The long arm of a lifting machine turns on a hub, and the hub's bearing seats must be bored after everything is welded to it. The arm is 1.6 m long; our mill takes 800 mm. So I want a short intermediate piece that stays on the hub during boring and takes the arm afterwards.

The hub is a vertical round, 90 mm across, from 4 to 130 mm above the column's top. The arm is rectangular tube, 60 mm wide, 80 mm tall, 6 mm wall, 9 mm corners, centred at 84 mm on the same scale. It starts 90 mm from the hub's axis. The joint must pass a pull of 43 kN, centred at 62 mm, and a twist of 2.5 kN m. One per machine, 300 a year.

Wall should meet wall at the arm, so I saw the piece from the arm's own S355 tube, 60 × 80 × 6 mm. The butt weld there can then go right through and be dressed flush.

The other end is coped on the mill to a 45 mm radius, to sit against the hub. The cope's outer horns are cut off 36 mm from the hub's axis. A full horn would end in a thin edge at about 33.5 mm; the blunt end leaves up to 2.5 mm for weld metal instead. From there to the arm the piece is 54 mm long, so the hub with its saddle is a small job on the mill.

Strength is ample. The pull gives 43,000 / 1,470 = 29 MPa, its 22 mm offset about as much again in bending, and the twist about 53 MPa in shear.

The model, in build123d:

```python
"""Hub saddle. x runs out from the hub's axis; z = 0 is the arm's mid-height, 84 mm above the column's top."""

from collections import namedtuple
from build123d import *

Tube = namedtuple("Tube", "w h wall r")
ARM_TUBE = Tube(60, 80, 6, 9)
HUB_D = 90
ARM_L = 1600
ARM_ENDS = (90, ARM_L - 70)
SADDLE_HORNS = (36, 12)  # the first from the hub's axis; the second is for a like piece at the arm's far end


def tube_section(tube):
    with BuildSketch() as section:
        RectangleRounded(tube.w, tube.h, tube.r)
        RectangleRounded(tube.w - 2 * tube.wall, tube.h - 2 * tube.wall, tube.r - tube.wall, mode=Mode.SUBTRACT)
    return section.sketch


def stick(tube, start, end):
    """A length of tube along x."""
    with BuildPart() as length:
        extrude(Plane.YZ.offset(start) * tube_section(tube), amount=end - start)
    return length.part


HUB_SADDLE = (HUB_D, SADDLE_HORNS[0], ARM_ENDS[0])


def saddle(d, horns, back):
    """Carries the arm's tube on to the round of a housing."""
    with BuildPart() as end:
        add(stick(ARM_TUBE, horns, back))
        Hole(d / 2)
    return end.part


result = saddle(*HUB_SADDLE)
```
